- Job: hold twelve loose core segments together as one ring and seat that ring in the motor's frame.
- Segments: electrical steel, 58 mm long, together 161.08 mm across when closed.
- Frame: aluminium, bored to 164.00 mm, shrunk on hot; it runs at up to 92 °C.
- Two 6 mm pins come in radially through the frame on one line, 16.5 and 36.5 mm from the front end of the core (datum), and reach a groove in a segment.
- Torque between core and frame: 65 N m peak, both ways.
- The grip on the segments must not fade with heat.
- 12,000 a year.

If the aluminium frame alone held the segments, it would loosen as it warmed. A steel ring grows as the core does, so its grip is the same hot and cold. S355 tube, turned and bored in one chucking, gives a thin and concentric ring.

The bore is 161.00 mm, 0.08 mm under the core. That stretches the steel by at most 0.08/161, about 100 MPa, well inside S355. The pressure is near 2 MPa and, at a friction of 0.1, carries about 450 N m against the 65 N m asked.

The outside is 164.17 mm, and more once the core has stretched it. The frame outgrows the steel by about 0.13 mm at 92 °C and still grips. The wall is 1.6 mm and the length 58 mm, like the core. Two 5.98 mm holes hold the pins tight. They are drilled and reamed through frame and sleeve together, once the frame has shrunk on and is cold; made in the loose sleeve, they would not line up with the frame's. So the sleeve leaves the lathe without them. The front end is chamfered inside and out, because it leads onto the core and into the frame.

The part in FreeCAD (millimetres):

```python
"""Stator sleeve. It closes the twelve segments into one ring. Its front end goes first onto the core and into the frame."""

import FreeCAD as App
import Part
from FreeCAD import Vector

TIGHT_STATOR = 0.17  # interference of the sleeve, still free, in the frame, on the diameter; stretched by the core it has 0.24, and 0.12 is left with the frame at 92 C
BODY_R = 87.5
FLANGE_L = 21.5
STATOR_PIN_L = 8
STATOR_PIN_SEAT = 5.98
STATOR_PINS_AT = (35, 55)
STACK = 58
STACK_AT = 40
STATOR_R = 82
CORE_R = 80.5

STATOR_STOP = STACK_AT - FLANGE_L
STATOR_SLEEVE = [[(r + lead, 0), (r, abs(lead)), (r, STACK)] for r, lead in ((STATOR_R + TIGHT_STATOR / 2, -0.4), (CORE_R, 0.4))]  # outside and bore

points = [Vector(r, 0, z) for r, z in STATOR_SLEEVE[0] + STATOR_SLEEVE[1][::-1]]
profile = Part.Face(Part.makePolygon(points + points[:1]))
sleeve = profile.revolve(Vector(0, 0, 0), Vector(0, 0, 1), 360)

for z in STATOR_PINS_AT:
    sleeve = sleeve.cut(Part.makeCylinder(STATOR_PIN_SEAT / 2, STATOR_PIN_L, Vector(0, BODY_R, z - STATOR_STOP), Vector(0, -1, 0)))

result = sleeve
Part.show(result)
```
